Between the base of a hand-moved control arm and its yaw joint sits this fixed sleeve, in a dry cabin, 150 a year. From its joint face (z = 0) and the yaw axis: a 21.6 mm spindle flange ends at z = 3.2, with a 2.5 mm dowel at 90 degrees and four M2.5 x 6 screws on the diagonals, all at 8.3 mm radius; a 27.8 x 22.2 mm friction ring presses at z = 1.2 with 77 N; and a 3 mm stop pin at 16.7 mm radius reaches z = 1.7 and needs 340 degrees, centred on -90. At z = 10.2 it stands on a 2.5 mm collar and centres in the 26 mm hole below, which has a flat 12.3 mm out at 0 degrees, while four M2.5 screws enter 5.5 mm on the diagonals at 15.8 mm radius; a 5 x 2.8 mm plug passes the middle, where a 7.2 mm wide grommet, made for a 6 mm hole in a 0.8 to 1 mm panel, then grips its lead; and the load is 11.7 N·m in bending and 10.6 at the stop.

One piece must serve as rubbing face, end stop and mounting. I turn it from 6061-T6 to 39 mm and hard anodise it, because bare aluminium would wear under the friction ring.

The ring runs at the bottom of a 28.3 mm recess, 1.2 mm deep, whose rim keeps dust out. Outside it, a groove 3.4 mm wide and 2.1 deep takes the pin; its ends leave a land about 2.8 mm long as the stop.

The web over the flange is 1.8 mm thick, so the 6 mm screws keep 4.2 mm of thread. Behind it, a 23 mm bore clears their heads, and a 6 mm hole passes the plug. Round that hole the web is thinned to 0.8 mm, 9 mm across, for the grommet.

At the other end a 25.96 mm pilot, 4.3 mm long, centres the sleeve. Its flat, 12.25 mm out, is cut only near the end that enters the hole below, and fixes the angle. Four arc pockets between the base screws save mass; their floors stay 2.3 mm above the stop groove.

CAD program (CadQuery, mm):

```python
"""Yaw sleeve."""

import math
import cadquery as cq

SHOULDER_HEIGHT = 38
SWIVEL_RANGE = 340  # the yaw joint's travel
SWIVEL_MIDDLE = 90  # the stop groove's middle lies at minus this angle
BARREL = 39
RING = 3.5
HOUSING = 12.5
RUNNING_GAP = 0.3
SEAM = 0.2  # edge break at the seams
LEAD = 0.3  # lead-in of seats and pilots
HUB_FACE = 2 * RING + HOUSING + RUNNING_GAP
BEARING_WIDTH = 7
WEB = 1.2
SPIGOT_PLAY = 0.04  # of every turned pilot
SEAT_START = 1.8
SEAT_END = SEAT_START + 2 * BEARING_WIDTH + WEB
BOLT_RADIUS = 16.7  # stop pin
BOLT_ANGLES = (45, 135, 225, 315)
PIN = 3
GROOVE_WIDTH, GROOVE_DEPTH = 3.4, 2.1
FLANGE, FLANGE_HEIGHT = 21.6, 6  # the spindle's head, which the sleeve is screwed to
SPINDLE_END = SEAT_END + FLANGE_HEIGHT
FLANGE_RADIUS = 8.3
DOWEL_ANGLE = 90
DOWEL_HOLE = 2.6
WASHER = 1.5
RUB_BORE, RUB_DEPTH = 28.3, WASHER - RUNNING_GAP  # the washer rubs at the bottom of a recess, behind a narrow stepped gap that keeps dust out
FLANGE_BORE, FLANGE_SEAT = FLANGE + SPIGOT_PLAY, SPINDLE_END - HUB_FACE
SCREW_SEAT = 5
GROMMET_WEB, GROMMET_ROOM = 0.8, 9
M25 = 2.5
M25_CLEAR = 2.9
SWIVEL_FACE = 10
BASE_HEIGHT = 15.5
PILOT = 26
SLEEVE_FLAT = 12.25
PILOT_LENGTH = 4.3
PILOT_BORE = 23
YAW_BOLT_RADIUS, YAW_THREAD = 15.8, 6.8
COLLAR_TOP = 18
YAW_SLEEVE = SHOULDER_HEIGHT + SWIVEL_FACE - HUB_FACE - COLLAR_TOP
YAW_POCKET_RADIUS, YAW_POCKET_WIDTH, YAW_POCKET_SPAN, YAW_POCKET_FLOOR, YAW_POCKET_ANGLES = 16.2, 3.8, 54, 4.4, (0, 90, 180, 270)  # lightening
LINK_BACK = 6.8
BOARD_HOLE = 6


def polar(radius, angle):
    return radius * math.cos(math.radians(angle)), radius * math.sin(math.radians(angle))


def ring_of(radius, angles):
    return [polar(radius, a) for a in angles]


def half_section(points):
    """The half section of a turned piece, from (radius, z, edge break) corners."""
    return cq.Workplane("XZ").polyline(broken(points)).close()


def broken(points):
    """Corners that carry a third number are chamfered by it."""
    out = []
    for before, corner, after in zip([points[-1], *points], points, [*points[1:], points[0]]):
        for other in (before, after) if len(corner) > 2 else ():
            share = corner[2] / math.dist(corner[:2], other[:2])
            out.append((corner[0] + (other[0] - corner[0]) * share, corner[1] + (other[1] - corner[1]) * share))
        if len(corner) == 2:
            out.append(corner)
    return out


def arc_slot(radius, width, middle, span, start=0):
    """The outline of a round-ended slot along an arc, at height start."""
    first, last = middle - span / 2, middle + span / 2
    inner, outer = radius - width / 2, radius + width / 2

    def tip(angle, outward):
        (x, y), (dx, dy) = polar(radius, angle), polar(width / 2, outward)
        return x + dx, y + dy

    return (
        cq.Workplane("XY", origin=(0, 0, start))
        .moveTo(*polar(inner, first))
        .threePointArc(polar(inner, middle), polar(inner, last))
        .threePointArc(tip(last, last + 90), polar(outer, last))
        .threePointArc(polar(outer, middle), polar(outer, first))
        .threePointArc(tip(first, first - 90), polar(inner, first))
        .close()
    )


def stop_groove(middle, travel):
    """The pin meets the groove's ends after exactly this travel."""
    return arc_slot(BOLT_RADIUS, GROOVE_WIDTH, middle, travel - math.degrees((GROOVE_WIDTH - PIN) / BOLT_RADIUS))


def drilled(diameter, depth):
    """A blind hole from z = 0 downward, with the drill's point."""
    section = half_section([(0, 0), (diameter / 2, 0), (diameter / 2, -depth), (0, -depth - 0.18 * diameter)])
    return section.revolve(360, (0, 0, 0), (0, 1, 0))


FLANGE_SCREWS, DOWEL_PLACE = ring_of(FLANGE_RADIUS, BOLT_ANGLES), polar(FLANGE_RADIUS, DOWEL_ANGLE)
YAW_BOLTS = ring_of(YAW_BOLT_RADIUS, BOLT_ANGLES)
WEB_TOP = FLANGE_SEAT + GROMMET_WEB
HUB_SEAT = [(BOARD_HOLE / 2, FLANGE_SEAT), (FLANGE_BORE / 2, FLANGE_SEAT), (FLANGE_BORE / 2, RUB_DEPTH, LEAD), (RUB_BORE / 2, RUB_DEPTH), (RUB_BORE / 2, 0, LEAD)]
HUB_WEB = [(GROMMET_ROOM / 2, WEB_TOP), (BOARD_HOLE / 2, WEB_TOP)]
YAW_SLEEVE_SECTION = [
    *HUB_SEAT, (BARREL / 2, 0, SEAM), (BARREL / 2, YAW_SLEEVE, LEAD), ((PILOT - SPIGOT_PLAY) / 2, YAW_SLEEVE), ((PILOT - SPIGOT_PLAY) / 2, YAW_SLEEVE + PILOT_LENGTH, LEAD),
    (PILOT_BORE / 2, YAW_SLEEVE + PILOT_LENGTH, SEAM), (PILOT_BORE / 2, SCREW_SEAT), (GROMMET_ROOM / 2, SCREW_SEAT), *HUB_WEB,
]


def hub_holes():
    """The sleeve's holes for the screws and the dowel of the spindle."""
    lead_in = cq.Solid.makeCone(DOWEL_HOLE / 2 + LEAD, DOWEL_HOLE / 2, LEAD, cq.Vector(*DOWEL_PLACE, FLANGE_SEAT))
    return (
        cq.Workplane("XY")
        .pushPoints(FLANGE_SCREWS)
        .circle(M25_CLEAR / 2)
        .extrude(LINK_BACK)
        .union(cq.Workplane("XY").center(*DOWEL_PLACE).circle(DOWEL_HOLE / 2).extrude(LINK_BACK))
        .union(cq.Workplane(obj=lead_in))
    )


sleeve = (
    half_section(YAW_SLEEVE_SECTION)
    .revolve(360, (0, 0, 0), (0, 1, 0))
    .cut(hub_holes())
    .cut(stop_groove(-SWIVEL_MIDDLE, SWIVEL_RANGE).extrude(GROOVE_DEPTH))
    .cut(
        cq.Workplane("XY")
        .box(PILOT, PILOT, PILOT_LENGTH, centered=(False, True, False))
        .translate((SLEEVE_FLAT, 0, YAW_SLEEVE + COLLAR_TOP - BASE_HEIGHT - LEAD))
    )
)
for x, y in YAW_BOLTS:
    sleeve = sleeve.cut(drilled(M25, YAW_THREAD).translate((x, y, YAW_SLEEVE)))
for angle in YAW_POCKET_ANGLES:
    pocket = arc_slot(YAW_POCKET_RADIUS, YAW_POCKET_WIDTH, angle, YAW_POCKET_SPAN, YAW_POCKET_FLOOR)
    sleeve = sleeve.cut(pocket.extrude(YAW_SLEEVE - YAW_POCKET_FLOOR))

result = sleeve
```
